A lever arm in a hand shear turns through 97° on this pivot, flat against one side of a steel plate, and must run without side play, also after wear. The arm is 11.5 mm thick with a 16 mm H7 bore; the plate is 18 mm thick, bored 16 mm H7 to a depth of 9.5 mm and tapped M12 × 1.5 from there through, with a 10.8 mm nut behind, and a hardened ring 16 × 22 × 1.2 mm lies on the arm's outer face. The arm pulls sideways with up to 19 kN at its mid-thickness, oil and dust are about, and 2,000 are needed a year.

Everything hangs on one side of the plate, so the bolt is a short cantilever. The load acts 5.75 mm from the plate's face: 19 kN × 5.75 mm = 109 N m, or about 275 MPa in a journal of 15.95 mm. That calls for 42CrMo4, turned, hardened, ground and blackened.

The journal is 21.2 mm long and ends 1 mm short of the seat's bottom. If it seated, the side play would be whatever the tolerances left. As it is, the bolt is screwed in until the head, through the ring, has taken up the play, and the nut jams it there. Wear is taken up the same way.

At 44 mm under the head, the thread passes right through the nut. A 3 mm relief behind the thread and a 1 mm undercut below the head give the die and the grinding wheel room to run out. The hexagon is 18 mm across flats, for a standard spanner.

The model, in CadQuery:

```python
"""Axle bolt."""

from math import cos, radians, tan
import cadquery as cq

RUN = 0.05  # play of the journals in their H7 bores
CHAMFER = 1
BLADE_T = 11.5
METRIC = {10: (16, 6.4, 8.4), 12: (18, 7.5, 10.8), 14: (21, 8.8, 12.8)}
AXLE_RING = (16, 22, 1.2)
SPIGOT, TAKE_UP = 9.5, 1  # depth of the journals' seats in the upper plate; room beyond a journal's end
AXLE_BOLT = (12, 16, AXLE_RING[2] + BLADE_T + SPIGOT - TAKE_UP, 44)
THREAD_RELIEF, UNDERCUT = (2.3, 3), (0.5, 1)  # grooves behind the thread and under the head: off the diameter, width


def turned(*profile):
    """A round piece from its half section: (diameter, z) points."""
    return (
        cq.Workplane("XZ")
        .polyline([(d / 2, z) for d, z in profile])
        .close()
        .revolve(360, (0, 0, 0), (0, 1, 0))
    )


def hexagon(flats, height):
    """A hexagon with its corners chamfered at 30 degrees."""
    wide = flats * 1.2
    cut = (wide - flats) / 2 * tan(radians(30))
    cone = turned((0, 0), (wide, 0), (wide, height - cut), (flats, height), (0, height))
    return cq.Workplane("XY").polygon(6, flats / cos(radians(30))).extrude(height).intersect(cone)


def shank(thread, journal, length, whole):
    """Half section of a bolt from its tip up: thread, relief, the journal with its lead-in, undercut."""
    d, root, waist = journal - RUN, thread - THREAD_RELIEF[0], journal - UNDERCUT[0]
    end = -length - THREAD_RELIEF[1]
    return [(thread - 2 * CHAMFER, -whole), (thread, CHAMFER - whole), (thread, end), (root, end), (root, -length),
            (d - CHAMFER, -length), (d, CHAMFER / 2 - length), (d, -UNDERCUT[1]), (waist, -UNDERCUT[1]), (waist, 0)]


sizes = AXLE_BOLT

profile = shank(*sizes)
bolt = turned((0, profile[0][1]), *profile, (0, 0)).union(hexagon(*METRIC[sizes[0]][:2]))

result = bolt
```
